Five leads of 3.4 to 7 mm wind and unwind on a drum that turns 135° each way. Design the fixed housing that keeps them in as they spring outward, and that carries the five sockets where they plug in. Datum is the drum's axis and its rear face. The drum is 99.5 mm in radius and 47 mm long. To one side, a fixed pad 25 mm wide and 90 mm tall stands 104 mm from the axis, its middle 39 mm ahead of the rear face. The housing is welded to this pad before it goes in, and two M4 screws then hold the pad to the frame.

The sockets need 14 mm holes and nuts 17 mm across flats. Their plugs, 15 mm thick and 40 mm long, sit on the drum's side. Room: 108 mm above the axis, 20 mm ahead of the drum and 12 mm behind it. It's damp there. 500 a year.

The leads press outward, so the wall has to be round and close to the drum. I roll a strip of 1.5 mm 304 to 104 mm outside radius, where the pad is. Inside that leaves 3 mm to the drum, too little for even the thinnest lead to slip over a cheek.

The strip is 60 mm wide and overlaps the drum by 9 mm in front and 4 mm behind.

The sockets need a flat wall and depth for plugs. So the strip leaves the circle at the top, runs straight for 150 mm, turns down and comes back to the circle. The end wall has five 14.3 mm holes, three above two. Neighbours are at least 20 mm apart, enough for the nuts' corners.

This neck stays open at its sides, so a hand can reach the plugs. It is one laser-cut strip: the neck is folded, the rest rolled 325°, and the neck's lower edge welded to the outside of the roll at 285°.

If the round wall stopped at this seam, it would be missing across the neck, for 75°, and there a lead could spring over a cheek. So the rolled end runs on 40° past the seam, with its edges rounded to 0.6 mm. The leads go in over that end, through the 17 mm between it and the neck's top; the lower two climb 15 mm from their plugs to clear it.

That opening still spans 35°, and it is the weak spot. A lead that is pressed outward bows with the fourth power of its free length, so here it bows (35/75)⁴, or a twentieth, of what it would across the whole neck. But the thinnest lead is only 0.4 mm thicker than the gap that holds it in. The first casing must therefore run with all five leads, 135° each way, before more are made.

CAD program (CadQuery, mm):

```python
"""Drum casing. Drawn about the drum's axis, its back edge on z = 0, 4 mm behind the drum's rear face; z runs forward and y up. The leads unwind against it; its neck is open at the sides, and carries the five sockets."""

import math
import cadquery as cq

SHEET = 1.5
CASING_Y, CASING_R, CASING_ROLL, CASING_NECK = (641, 701), 104, 285, 150
CASING_RUN_ON, CASING_EDGE = 40, 0.6  # past the seam the round wall runs on into the neck; the leads go in over its rounded end
PANEL_HOLE = 14
WOK_LEADS = {"coil end": (3.8, -0.9, 2, 651, 91), "coil start": (-3.8, -0.9, 2, 671, 91), "wok": (2.3, 4.9, 1, 661, 72), "limiter": (-2.3, 4.9, 1, 681, 72), "wok earth": (0, -5.6, 1, 691, 91)}

CASING_LOW = CASING_R * math.sin(math.radians(90 + CASING_ROLL))
CASING_SEAM = CASING_R * math.cos(math.radians(90 + CASING_ROLL)) + 0.2

width, t = CASING_Y[1] - CASING_Y[0], SHEET

# The neck: one sheet, folded twice, its bends t in radius inside and 2 * t outside
neck = (
    cq.Workplane("XY")
    .moveTo(0, CASING_R)
    .lineTo(CASING_NECK - 2 * t, CASING_R)
    .tangentArcPoint((CASING_NECK, CASING_R - 2 * t), relative=False)
    .lineTo(CASING_NECK, CASING_LOW + 2 * t)
    .tangentArcPoint((CASING_NECK - 2 * t, CASING_LOW), relative=False)
    .lineTo(CASING_SEAM, CASING_LOW)
    .lineTo(CASING_SEAM, CASING_LOW + t)
    .lineTo(CASING_NECK - 2 * t, CASING_LOW + t)
    .tangentArcPoint((CASING_NECK - t, CASING_LOW + 2 * t), relative=False)
    .lineTo(CASING_NECK - t, CASING_R - 2 * t)
    .tangentArcPoint((CASING_NECK - 2 * t, CASING_R - t), relative=False)
    .lineTo(0, CASING_R - t)
    .close()
    .extrude(width)
)

# The round wall, from the top round to its rounded end inside the neck
wall = (
    cq.Workplane("YZ")
    .moveTo(CASING_R - t, 0)
    .rect(t, width, centered=False)
    .revolve(CASING_ROLL + CASING_RUN_ON, (0, 0, 0), (0, 1, 0))
    .edges(cq.selectors.BoxSelector((1, 0, 1), (CASING_R, CASING_R, width - 1)))
    .fillet(CASING_EDGE)
)

# The socket holes
sockets = (
    cq.Workplane("YZ", origin=(CASING_NECK, 0, 0))
    .pushPoints([(z, CASING_Y[1] - y) for *_, y, z in WOK_LEADS.values()])
    .circle((PANEL_HOLE + 0.3) / 2)
    .extrude(-t)
)

result = neck.union(wall).cut(sockets)
```
